The upright of a vehicle rack carries two cased guns, one on each side. All heights are from the floor.
- Its foot tilts between two cheeks 25.4 mm apart on an M6 bolt at 46 mm, and must clear the floor from upright to 60 degrees back.
- A 5 mm spring pin, gripped by the post, crosses it at 33 mm and keys an arm on each side.
- Two braces meet it on a sideways M6 bolt at 128 mm. Higher positions for this bolt are wanted, for finer choice of lean.
- Two brackets lie on its rear face, each on one fore-and-aft M6 bolt: one at 232 mm, the other adjustable from 587 to 731 mm. Each has a 5 mm peg 30 mm below its bolt, to keep it level.
- The guns push with 300 N at 571 mm, in any horizontal direction.
- Top no higher than 850 mm. 1,000 a year; no special tooling.

A stock 6063-T6 tube, 25.4 × 50.8 mm with a 3.2 mm wall, fits between the cheeks and needs only sawing and drilling. Its deep side runs fore and aft. A forward push gives 300 × 443 / 5,436 mm³ ≈ 24 MPa at the brace bolt; a sideways one gives about 44 MPa there.

The tube is 762 mm long and starts 19 mm above the floor. Its lower corners are then 37 mm from the pivot, so they pass 9 mm clear of the floor.

Bolt holes are 6.3 mm and go through both walls in one pass of a jig, so each bolt runs square. The brace bolt has four holes at 25.4 mm pitch, and the upper bracket four at 48 mm. Peg holes are 5.5 mm, in the rear wall only, so that a bracket can slip on by hand; a spring pin's free end opens a little, so this fit is to be tested. The pin's holes are 5 mm for a press fit, and stay free of powder.

The part in CadQuery (millimetres):

```python
"""Post."""

import cadquery as cq

INCH = 25.4
BOLT_HOLE = 6.3  # drilled; 0.14 of play on a bolt's plain shank once coated
POST_W, POST_D, POST_L, POST_R = INCH, 2 * INCH, 30 * INCH, 1.5  # stock tube
POST_WALL = INCH / 8
POST_Z = 19  # the foot swings clear of the floor
PIVOT_Z, LOCK_Z, LOCK_PITCH, LOCK_HOLES = 46, 128, INCH, 4
LOWER_Z, UPPER_Z, UPPER_PITCH = 232, 635, 48
SIDE_HOLES = [PIVOT_Z, *(LOCK_Z + k * LOCK_PITCH for k in range(LOCK_HOLES))]
FRONT_HOLES = [LOWER_Z, *(UPPER_Z + k * UPPER_PITCH for k in (-1, 0, 1, 2))]
PEG_DROP, PEG_HOLE = 30, 5.5  # a hole in the rear wall under each bracket's bolt takes the bracket's peg
PIN_DROP = 13
PIN_D = 5

post = (
    cq.Workplane("XY", origin=(0, 0, POST_Z))
    .rect(POST_W, POST_D)
    .extrude(POST_L)
    .edges("|Z")
    .fillet(POST_R)
)
bore = (
    cq.Workplane("XY", origin=(0, 0, POST_Z))
    .rect(POST_W - 2 * POST_WALL, POST_D - 2 * POST_WALL)
    .extrude(POST_L)
)
side_holes = (
    cq.Workplane("YZ")
    .pushPoints([(0, z) for z in SIDE_HOLES])
    .circle(BOLT_HOLE / 2)
    .extrude(POST_W, both=True)
)
pin_hole = (
    cq.Workplane("YZ")
    .center(0, PIVOT_Z - PIN_DROP)
    .circle(PIN_D / 2)
    .extrude(POST_W, both=True)
)
front_holes = (
    cq.Workplane("XZ")
    .pushPoints([(0, z) for z in FRONT_HOLES])
    .circle(BOLT_HOLE / 2)
    .extrude(POST_D, both=True)
)
peg_holes = (
    cq.Workplane("XZ", origin=(0, POST_D / 2, 0))
    .pushPoints([(0, z - PEG_DROP) for z in FRONT_HOLES])
    .circle(PEG_HOLE / 2)
    .extrude(POST_WALL)
)

result = post.cut(bore).cut(side_holes).cut(pin_hole).cut(front_holes).cut(peg_holes)
```
